- Lower half of the floating body of a waterproof drone; it keeps water out and gives buoyancy. 150 a year, used in sun, rain and fresh water.
- Datum: hull centre on the seam plane, x to the nose, y to the left.
- The upper half meets it edge to edge at z 0. Outer walls stand 135 mm from the centre, with corners cut at 152 mm. Half sockets, 38 mm across, close at 215 to 220 mm round four 22.2 mm tubes at 45°.
- The belly's outer face is at z −46. Five 6 mm posts pass it at (28, ±42), (−44, ±42) and (81, 6), and a 16 mm panel socket at (54, −37), with a flat 6.5 mm from its axis toward the nose.
- At y ±76, a group of electronics 122 × 24 mm enters from below. Six 6 mm spacers surround it, at x −67, 0 and 67, 19 mm to either side. Inside, a flat frame of 145 × 49 mm is bonded round it.

The shell must be light, tight and weatherproof, and 150 a year do not repay an injection mould. I form it from ASA sheet, with a 1.5 mm wall, and rout the openings.

The walls lean 3° so that it leaves its tool. Along both sides, 30° shoulders start 32 mm below the seam. They leave the belly flat inside to about y 101.5, and the bonded frame needs 100.5. The shoulders run into the belly over a 28 mm radius.

The two windows are 125 × 26 mm, which leaves 1.5 mm at the ends of the electronics and 1 mm at their sides. Posts get 6.4 mm holes and spacers 6.2 mm. The panel socket's hole repeats its flat with 0.1 mm of play, so the socket cannot turn. Each half mouth is 22.5 mm across, close round the tube. The edge stops 0.05 mm short of the seam plane, as half of the glue line.

The part in build123d (millimetres):

```python
"""Lower hull. Built belly up."""

import functools
import math
from build123d import *

SIDES = (1, -1)
CUT = Mode.SUBTRACT
ARMS = (315, 225, 135, 45)  # the four tubes' directions
WALL, SEAM_GAP = 1.5, 0.1  # the wall, and the halves' glue line
HULL_HALF, HULL_CORNER = 135, 152  # centre to the walls, and to the cut corners
HULL_DRAFT, HULL_EDGE, HULL_UPRIGHT_EDGE = 3, 8, 18
SHOULDER, SHOULDER_BLEND = 30, 28  # slope along both sides, and its radius into the belly
BELLY, BELLY_CREASE = 46, 32  # below the seam
SOCKET_D, SOCKET_END, SOCKET_BLEND = 38, 215, 9
MOUTH_D, MOUTH_END = 22.5, 220
PORT_AT = (54, -37)
PORT_D = 16
PORT_FLAT = 6.5
PORT_PLAY = 0.1
STOP_HOLE = 6.2
BLOCK_FROM = 95
POSTS_X, POST_Y = (28, -44), 42  # four posts on 72 x 84
ROLL_Y = 6  # the fifth post stands left of the middle
NOSE_POST = (81, ROLL_Y)
PAYLOAD_POSTS = [(x, side * POST_Y) for x in POSTS_X for side in SIDES]
POSTS = [*PAYLOAD_POSTS, NOSE_POST]
POST_HOLE = 6.4
SPREADER_Y = 76
SPREADER_WINDOW = (125, 26)
SPREADER_HOLES = [(x, side * 19) for x in (-67, 0, 67) for side in SIDES]
SPREADER_SCREWS = [(x, side * SPREADER_Y + y) for side in (-1, 1) for x, y in SPREADER_HOLES]


def rounded(points):
    """A face through the corners (x, y, radius)."""
    face = Face(Wire.make_polygon([p[:2] for p in points]))
    for x, y, r in points:
        if r:
            face = face.fillet_2d(r, [face.vertices().sort_by_distance((x, y, 0))[0]])
    return face if face.normal_at().Z > 0 else -face


def both_sides(points):
    """Corners on the +y side, and their mirror images."""
    return points + [(x, -y, r) for x, y, r in reversed(points)]


def socket_end(wall):
    """The corners at a socket's end, as distance, radius and rounding: mouth, then barrel."""
    return [(SOCKET_END + 0.6 - 0.8 * wall, MOUTH_D / 2 + WALL - wall, 1 + wall), (SOCKET_END - 1 - 0.8 * wall, SOCKET_D / 2 - wall, 4.5 - wall)]


@functools.cache
def hull_form(height, crease, wall):
    """One half of the hull with its sockets, the seam on z = 0; with a wall, the room inside."""
    below, lean = 32, math.tan(math.radians(HULL_DRAFT))
    half, corner = HULL_HALF - wall + below * lean, HULL_CORNER - wall + below * lean
    short, edge = corner * math.sqrt(2) - half, HULL_UPRIGHT_EDGE - wall + below * lean
    slope = math.tan(math.radians(SHOULDER))
    shoulder = lambda z: HULL_HALF - crease * lean - (z - crease + wall * math.hypot(1, slope)) / slope
    (_, mouth, _), (_, barrel, _) = socket_end(wall)
    with BuildPart() as part:
        with BuildSketch(Plane.XY.offset(-below)):
            add(rounded(both_sides([(half, short, edge), (short, half, edge), (-short, half, edge), (-half, short, edge)])))
        extrude(amount=below + height - wall, taper=HULL_DRAFT)
        with BuildSketch(Plane.YZ):
            for side in SIDES:
                add(rounded([(side * shoulder(z), z, 0) for z in (0, 2 * height)] + [(side * 2 * HULL_HALF, 2 * height, 0)]))
        extrude(amount=2 * HULL_HALF, both=True, mode=CUT)
        fillet(part.edges().filter_by(Axis.X).group_by(Axis.Z)[-1], SHOULDER_BLEND - wall)
        smooth = part.edges().filter_by(Axis.X).filter_by_position(Axis.Z, crease + 5, height)
        fillet([e for e in part.edges() if e.bounding_box().min.Z > 0 and e not in smooth], HULL_EDGE - wall)
        stub = MOUTH_END + wall
        profile = rounded([(BLOCK_FROM, 0, 0), (stub + wall, 0, 0), (stub, mouth, 0), *socket_end(wall), (BLOCK_FROM, barrel, 0)])
        socket = Solid.revolve(profile.rotate(Axis.X, -90), 360, Axis.X)
        add([socket.rotate(Axis.Z, a) for a in ARMS])
        fillet(part.edges().filter_by(GeomType.ELLIPSE).filter_by(lambda e: e.length > 2 * SOCKET_D), SOCKET_BLEND + wall)
    return part.part


def hull_shell(height, crease):
    with BuildPart() as part:
        add(hull_form(height, crease, 0))
        add(hull_form(height, crease, WALL), mode=CUT)
        split(bisect_by=Plane.XY.offset(SEAM_GAP / 2))
    return part.part


def spreader_window():
    return RectangleRounded(*SPREADER_WINDOW, 3, mode=Mode.PRIVATE)


def port_section(play):
    """The payload socket's thread with its flat; with play, the hole for it."""
    with BuildSketch(mode=Mode.PRIVATE) as sketch:
        Circle(PORT_D / 2 + play)
        with Locations((PORT_FLAT + play, 0)):
            Rectangle(PORT_D, PORT_D, align=(Align.MIN, Align.CENTER), mode=CUT)
        fillet(sketch.vertices().group_by(Axis.X)[-1], 2.5)
    return sketch.sketch


shell, window, port = hull_shell(BELLY, BELLY_CREASE), spreader_window(), port_section(PORT_PLAY)
with BuildPart() as part:
    add(shell)
    with BuildSketch(Plane.XY.offset(BELLY)):
        with Locations([(x, -y) for x, y in POSTS]):
            Circle(POST_HOLE / 2)
        with Locations((PORT_AT[0], -PORT_AT[1])):
            add(port)
        with Locations(SPREADER_SCREWS):
            Circle(STOP_HOLE / 2)
        with GridLocations(0, 2 * SPREADER_Y, 1, 2):
            add(window)
    extrude(amount=2 * WALL, both=True, mode=CUT)

result = part.part
```
